- Thumb button that throws the tips off a pipette. It sits behind the plunger, at the top of the handle.
- Datums: handle axis, and the upper face of a bulkhead in the handle.
- Pushes a 4 mm steel rod, parallel to the axis and 16.2 mm behind it. At rest the rod's knurled end, chamfered 0.3 mm, is 29.7 mm above the bulkhead.
- Return spring: 5.7 mm outside diameter, round the rod, from the bulkhead to 20.7 mm above it; 2.4 to 6 N.
- Guide: a pocket 10.8 mm across, centred 16.7 mm behind the axis and open toward it through a slot 7.2 mm wide. The slot is in the pocket's flat front, 10.7 mm behind the axis.
- Above the pocket, a bush in the handle reaches 10.5 mm behind the axis; the button must clear it.
- Travel 8 mm, which the button itself must end on the bulkhead.
- The handle's shoulder behind the pocket is 17.3 mm above the bulkhead; the head must not strike it.
- Thumb force about 25 N, 100 N in misuse.
- 121 °C and ethanol; 10,000 a year.

A broad head for the thumb and a long stem for guidance make one moulding in PP, which bears steam and ethanol and is tough enough to grip a knurl.

The stem is about 10.5 mm across and ends 8 mm above the bulkhead, so its end face is the stop and nothing else is needed. A pocket in it, a little over 6 mm wide, houses the spring.

Above the spring, a blind hole of 3.92 mm grips the rod's knurl over 9 mm. The rod's end sits on the bottom of the hole, so the thumb's force goes straight into it: 100 N on 9.1 mm² is 11 MPa. The knurl only has to hold against the return.

The head slopes away from the handle, 15° at the top and 9° at the rim, and is hollowed from below to keep its walls even.

The part in FreeCAD (millimetres):

```python
"""Ejector button.

Stations run along x, down the handle axis, with the bulkhead at 35.7. The button lies behind the axis, at negative y.
"""

import math
import FreeCAD as App
import Part
from FreeCAD import Vector

TIGHT = 0.08
STRIP_TRAVEL = 7.5
STRIP_GAP = 0.5
SHOULDER = 18.4
BULKHEAD = 35.7
EJECTOR_Y, STEM_Y, STEM_D, BUTTON_FACE, BUTTON_TIP, BUTTON_HALF = -16.2, -16.7, 10.6, -10.7, -26.8, 9.8
BUTTON_TOP, BUTTON_RIM = (1.6, 15), (7.6, 9)  # station at the body, slant
EJECTOR_TRAVEL = STRIP_TRAVEL + STRIP_GAP
EJECTOR_D = 4
EJECTOR_TOP = 6
EJECTOR_SEAT = 15


def spin_x(outline, y):
    """Revolves an outline of stations and diameters about an axis along x."""
    points = [Vector(s, y + d / 2, 0) for s, d in outline]
    return Part.Face(Part.makePolygon(points + points[:1])).revolve(Vector(0, y, 0), Vector(1, 0, 0), 360)


def solid(*corners):
    """Closes a run of corners on the axis."""
    return [(corners[0][0], 0), *corners, (corners[-1][0], 0)]


def slab(station, u, v, depth, taper):
    """Extrudes the rectangle of ranges u (along y) and v (along z) from a station, with draft."""
    sections = []
    for x, inset in ((station, 0), (station + depth, depth * math.tan(math.radians(taper)))):
        y0, y1 = u[0] + inset, u[1] - inset
        z0, z1 = v[0] + inset, v[1] - inset
        sections.append(Part.makePolygon([
            Vector(x, y0, z0), Vector(x, y1, z0), Vector(x, y1, z1), Vector(x, y0, z1), Vector(x, y0, z0)]))
    return Part.makeLoft(sections, True, True)


def both(size):
    return -size / 2, size / 2


def prism(*corners):
    """Extrudes a polygon in x and y through the whole width of the button."""
    points = [Vector(x, y, -15) for x, y in corners]
    return Part.Face(Part.makePolygon(points + points[:1])).extrude(Vector(0, 0, 30))


def slanted(station, angle, less):
    """An ellipse across the ejector button, on a plane that falls away from the body."""
    c, s = math.cos(math.radians(angle)), math.sin(math.radians(angle))
    centre = Vector(station, BUTTON_FACE, 0)
    major = centre + Vector(-s, c, 0) * (reach - less)
    minor = centre + Vector(0, 0, BUTTON_HALF - less)
    return Part.Wire([Part.Ellipse(major, minor, centre).toShape()])


reach, end = BUTTON_FACE - BUTTON_TIP, BULKHEAD - EJECTOR_TRAVEL

hollow = Part.makeLoft([
    slanted(BUTTON_TOP[0] + 2.2, BUTTON_TOP[1], 2.2),
    slanted(BUTTON_RIM[0] + 0.5, BUTTON_RIM[1], 1.3)], True, True)
ceiling = BUTTON_FACE - 1.8
hollow = hollow.cut(prism((-10, ceiling - 10 * 0.02), (20, ceiling + 20 * 0.02), (20, 20), (-10, 20)))
hollow = hollow.cut(spin_x(solid((0, STEM_D + 0.9), (end, STEM_D + 0.3)), STEM_Y))

button = Part.makeLoft([slanted(*BUTTON_TOP, 0.9), slanted(*BUTTON_RIM, -0.2)], True, True)
top = min((f for f in button.Faces if isinstance(f.Surface, Part.Plane)), key=lambda f: f.CenterOfMass.x)
button = button.makeFillet(1, top.Edges)
button = button.cut(hollow)
button = button.fuse(spin_x(solid((BUTTON_RIM[0] - 2, STEM_D + 0.4), (end, STEM_D - 0.15)), STEM_Y))
button = button.fuse(slab(BUTTON_TOP[0] + 1.6, (BUTTON_FACE - 2, BUTTON_FACE + 1), both(STEM_D + 0.2), SHOULDER - 1, 0.55))
button = button.removeSplitter()
button = button.cut(prism(
    (0, BUTTON_FACE - 0.08), (BUTTON_RIM[0], BUTTON_FACE), (end + 1, BUTTON_FACE - 0.25), (end + 1, 10), (-10, 10)))
button = button.cut(spin_x(solid(
    (EJECTOR_TOP, EJECTOR_D - TIGHT), (EJECTOR_SEAT, EJECTOR_D - TIGHT), (EJECTOR_SEAT, 6.2), (end, 6.6)), EJECTOR_Y))  # grips the rod's knurl

result = button
Part.show(result)
```
